Through shaft of a hand-turned dial, from the knob to a customer's coupling. All positions are from the coupling end.

- 0 to 19 mm: the coupling, for a plain 6 mm h9 shaft.
- 19.5 to 21: rear bearing, a 6.0 mm reamed hole, countersunk to 7 mm on the coupling's side.
- 24.5: M2.5 set screw of a gear with a 6 mm bore; light torque.
- 39.9: front face of a 0.7 mm crescent retaining ring (in the DIN 6799 groove of a 6 mm shaft), which stops the shaft from being pulled forward. A nylon washer of 0.5 mm and a steel one of 0.2 fill the gap to the front bearing.
- 40.6 to 55: front bearing, a 6.0 mm reamed bore.
- 55.3 to 65: the knob's bore, closed at 65, with an M4 set screw at 60. It is reamed to 6 mm as far as 64.4, and only drilled, 5.8 mm across, beyond. The shaft's end is the knob's stop.
- The shaft goes in from the rear, knob end first. Both set screws are tightened from one side.
- Loads: 1 N·m from knob to coupling; 100 N sideways on the crank, 24.5 mm beyond the front bearing.
- Up to 120 rpm, indoors; 1,000 a year.

Cold-drawn 303 stainless bar of 6 mm already has the coupling's diameter, so the first 19.5 mm stay as drawn. The rest is ground to 5.96 mm, which gives 0.04 in both bearings. As the shaft enters knob end first, the thicker part never has to pass a bearing.

The ring's groove is 5 mm across and 0.75 wide. It is the weakest place in torsion: 16 x 1000 / (π x 5³) = 41 MPa. The sideways load gives 100 x 24.5 / 20.8 = 118 MPa at the front bearing's mouth. The steel bears both.

Two flats, 4 mm long and 2.5 from the axis, take the set screws. They keep any burr below the round, so the shaft can still be drawn out. Both face the same way and are milled in one setting. The knob's place is set by the 25.8 mm from the groove's rear wall, on which the ring bears, to the shaft's end. Chamfers of 0.8 mm lead both ends in, and the one at the knob also clears the narrower bottom of its bore.

The model, in CadQuery:

```python
"""Main shaft. From the coupling end at z = 0; both flats face +y."""

import cadquery as cq

SPINDLE_Y = -11
FIT = 0.04  # running clearance, taken off the shafts
PLATE_T = 2
BRACKET_DEPTH = 25.5
SHAFT_D = 6
BORE_D = SHAFT_D
JOURNAL_D = BORE_D - FIT
SHAFT_REAR, SHAFT_CHAMFER = 45, 0.8
SHAFT_FRONT = 20
SHAFT_L, FREE_L = SHAFT_REAR + SHAFT_FRONT, SHAFT_REAR - BRACKET_DEPTH
FLAT_AT, FLAT_L = 2.5, 4  # set screw flats: distance from the axis and length
RING_T = 0.7
GROOVE_D, GROOVE_W = 5, 0.75  # the DIN 6799 groove of a 6 mm shaft
BUSH_L = 6.4
NOSE_WASHER_T = 0.5
CLIP_WASHER_T = 0.2
NOSE_Y = PLATE_T - BUSH_L
RING_Y = NOSE_Y - NOSE_WASHER_T - CLIP_WASHER_T
GRUB_AT = 9.5
KNOB_GRUB_Y = 15


def shaft_flats():
    """Where the set screws of the driving gear and the knob stand along the shaft."""
    return SHAFT_REAR + SPINDLE_Y - GRUB_AT, SHAFT_REAR + KNOB_GRUB_Y


shaft = (
    cq.Workplane("XY")
    .circle(SHAFT_D / 2)
    .extrude(FREE_L)
    .faces(">Z")
    .workplane()
    .circle(JOURNAL_D / 2)
    .extrude(SHAFT_L - FREE_L)
    .faces("<Z or >Z")
    .edges()
    .chamfer(SHAFT_CHAMFER)
)
groove = (
    cq.Workplane("XY", origin=(0, 0, SHAFT_REAR + RING_Y - RING_T))
    .circle(BORE_D)
    .circle(GROOVE_D / 2)
    .extrude(GROOVE_W)
)
flats = (
    cq.Workplane("XY")
    .pushPoints([(0, FLAT_AT, z) for z in shaft_flats()])
    .box(BORE_D, BORE_D, FLAT_L, centered=(True, False, True))
)

result = shaft.cut(groove).cut(flats)
```
